- Arm that passes a servo's torque to a car's steering link. z = 0 is the end of the output shaft, on its axis.
- Shaft: spline of 17 teeth, module 0.4, 20 degrees, shift +0.3, 7.84 mm across, from z 0 down to −4.5. M3 thread in its end; screw head 5.6 mm across.
- The housing's boss, 19.4 mm across, ends at z −6.1. Nothing may stand above z 8.
- Links: 2 mm screws, at radii from 11 to 24 mm in steps of at most 4 mm, on either side of the shaft.
- Load: 2.45 N m both ways, with the link in any hole.
- Gravel, knocks, splashed fuel. Owners take it off and refit it.
- 20,000 a year.

Glass-filled nylon takes the torque, and a mould gives the spline socket and all the holes in one step.

Holes on one arm at 4 mm steps would leave little nylon between screws. Four arms in two unequal pairs, with holes 5 mm apart, give radii from 9.5 to 27.2 mm in steps of at most 2.7.

The arms taper from 12.2 to 6.6 mm wide. They are 5 mm thick, cored 2 mm deep from below. At the hub, 90 N in the last hole bends a long arm with about 18 MPa. The innermost hole is the hard spot: 258 N on 2 x 3 mm is 43 MPa.

The socket is 0.03 mm tight on the spline, to take out play, and has a lead-in. Its teeth carry about 14 MPa. A 1.9 mm web lies over the shaft's end for the screw to clamp, with the head in a 6.2 mm recess.

The model, in CadQuery:

```python
"""Horn. Drawn about the output axis, with z = 0 on the end of the shaft."""

import math
import cadquery as cq

DRAFT = 1.0
PRESSURE_ANGLE = 20


class Gear:
    def __init__(self, module, teeth, shift, thinning=0.04):
        self.module = module
        self.teeth = teeth
        self.shift = shift
        self.thinning = thinning  # of each tooth: half the backlash

    @property
    def tip(self):
        return round(self.module * (self.teeth + 2 + 2 * self.shift), 3)

    @property
    def root(self):
        return round(self.module * (self.teeth - 2.5 + 2 * self.shift), 3)

    @property
    def pilot(self):
        """The smallest diameter of a hub that sits on these teeth: it clears their root fillets."""
        return round(self.root + 0.6 * self.module, 1)


SPLINE, SPLINE_GRIP = Gear(0.4, 17, 0.3, 0.02), 0.03  # 17-tooth horn spline of large servos; the horn is tight on its flanks and tips
SHAFT_TOP = 61.3
SPLINE_L = 4.5
HORN_THREAD = 3.0
BLEND = 0.3  # on the arms' top edges
HORN_TOP, HORN_T, HUB_Z, HUB_D = 64.5, 5.0, 55.8, 12.6
ARM_ROOT, ARM_TIP_R, LINK_HOLE, LINK_PITCH, LINK_HOLES = 6.1, 3.3, 2.0, 5.0, 4
SHORT_ARM, LONG_ARM = 24.5, 27.2  # radii of the outermost holes
RING_D, RING_H, RECESS_D, HORN_WEB = 10.4, 0.6, 6.2, 1.9


def polar(r, degrees):
    return r * math.cos(math.radians(degrees)), r * math.sin(math.radians(degrees))


def lean(height, degrees):
    return height * math.tan(math.radians(degrees))


def cone(bottom_r, top_r, height, z):
    return cq.Solid.makeCone(bottom_r, top_r, height, cq.Vector(0, 0, z))


def star(gear, outside):
    """The outline of involute teeth that end at that diameter. A tooth stands on +X."""
    angle, pitch_r, step = math.radians(PRESSURE_ANGLE), gear.module * gear.teeth / 2, 360 / gear.teeth
    base_r, root_r, tip_r = pitch_r * math.cos(angle), gear.root / 2, outside / 2
    involute = lambda a: math.tan(a) - a
    at_base = (math.pi / 2 + 2 * gear.shift * math.tan(angle) - gear.thinning / gear.module) / gear.teeth + involute(angle)
    half = lambda r: math.degrees(at_base - involute(math.acos(min(base_r / r, 1))))
    start_r = max(base_r, root_r)
    radii = [start_r + (tip_r - start_r) * share for share in (0, 0.12, 0.35, 0.65, 1)]
    outline = cq.Workplane("XY").moveTo(*polar(root_r, -half(start_r)))
    for k in range(gear.teeth):
        mid = k * step
        if root_r < base_r:
            outline = outline.lineTo(*polar(base_r, mid - half(base_r)))
        outline = (
            outline.spline([polar(r, mid - half(r)) for r in radii[1:]], includeCurrent=True)
            .threePointArc(polar(tip_r, mid), polar(tip_r, mid + half(tip_r)))
            .spline([polar(r, mid + half(r)) for r in radii[-2::-1]], includeCurrent=True)
        )
        if root_r < base_r:
            outline = outline.lineTo(*polar(root_r, mid + half(base_r)))
        outline = outline.threePointArc(polar(root_r, mid + step / 2), polar(root_r, mid + step - half(start_r)))
    return outline.close()


def horn_outline(z, inset):
    """Four tapered arms, the longer pair along Y."""
    tip_r, root = ARM_TIP_R - inset, ARM_ROOT - inset
    cross = cq.Workplane("XY", origin=(0, 0, z)).moveTo(root, -root)
    for k, reach in enumerate((SHORT_ARM, LONG_ARM) * 2):
        run = reach - ARM_ROOT
        flank = math.degrees(math.asin((root - tip_r) / math.hypot(run, root - tip_r)))
        dx, dy = polar(tip_r, 90 - flank)
        c, s = ((1, 0), (0, 1), (-1, 0), (0, -1))[k]
        points = [(x * c - y * s, x * s + y * c) for x, y in ((reach + dx, -dy), (reach + tip_r, 0), (reach + dx, dy), (root, root))]
        cross = cross.lineTo(*points[0]).threePointArc(*points[1:3]).lineTo(*points[3])
    return cross.close()


top, bottom = HORN_TOP - SHAFT_TOP, HUB_Z - SHAFT_TOP
under = top - HORN_T
hub_h = under + 2 - bottom

arms = cq.Solid.makeLoft([horn_outline(under, lean(HORN_T, DRAFT)).val(), horn_outline(top, 0).val()], True)
horn = (
    cq.Workplane(obj=arms)
    .faces(">Z").edges().fillet(BLEND)
    .cut(horn_outline(under, 1.6).extrude(2))  # cored from below
    .union(cone(HUB_D / 2 - lean(hub_h, DRAFT), HUB_D / 2, hub_h, bottom))
    .union(cone(RING_D / 2, RING_D / 2 - 0.2, RING_H, top))
    .cut(cone(RECESS_D / 2 - 0.1, RECESS_D / 2, top + RING_H - HORN_WEB, HORN_WEB))
    .cut(cq.Workplane("XY").circle(HORN_THREAD / 2 + 0.1).extrude(HORN_WEB))
)

# Socket for the 17-tooth spline, with a lead-in
socket = Gear(SPLINE.module, SPLINE.teeth, SPLINE.shift, SPLINE.thinning + SPLINE_GRIP)
mouth_r = SPLINE.tip / 2 + 0.1
mouth = (
    cq.Workplane("XZ")
    .polyline([(0, bottom), (mouth_r + 0.4, bottom), (mouth_r, -SPLINE_L), (mouth_r - 1.2, 0.6 - SPLINE_L), (0, 0.6 - SPLINE_L)])
    .close()
    .revolve(360, (0, 0, 0), (0, 1, 0))
)
horn = (
    horn.cut(star(socket, SPLINE.tip - SPLINE_GRIP).extrude(-SPLINE_L))
    .cut(cq.Workplane("XY").circle(SPLINE.pilot / 2).extrude(-SPLINE_L))
    .cut(mouth)
)

links = [
    polar(reach - k * LINK_PITCH, turn)
    for turn, reach in ((0, SHORT_ARM), (90, LONG_ARM), (180, SHORT_ARM), (270, LONG_ARM))
    for k in range(LINK_HOLES)
]
horn = horn.cut(cq.Workplane("XY").pushPoints(links).circle(LINK_HOLE / 2).extrude(HORN_T, both=True))

result = horn
```
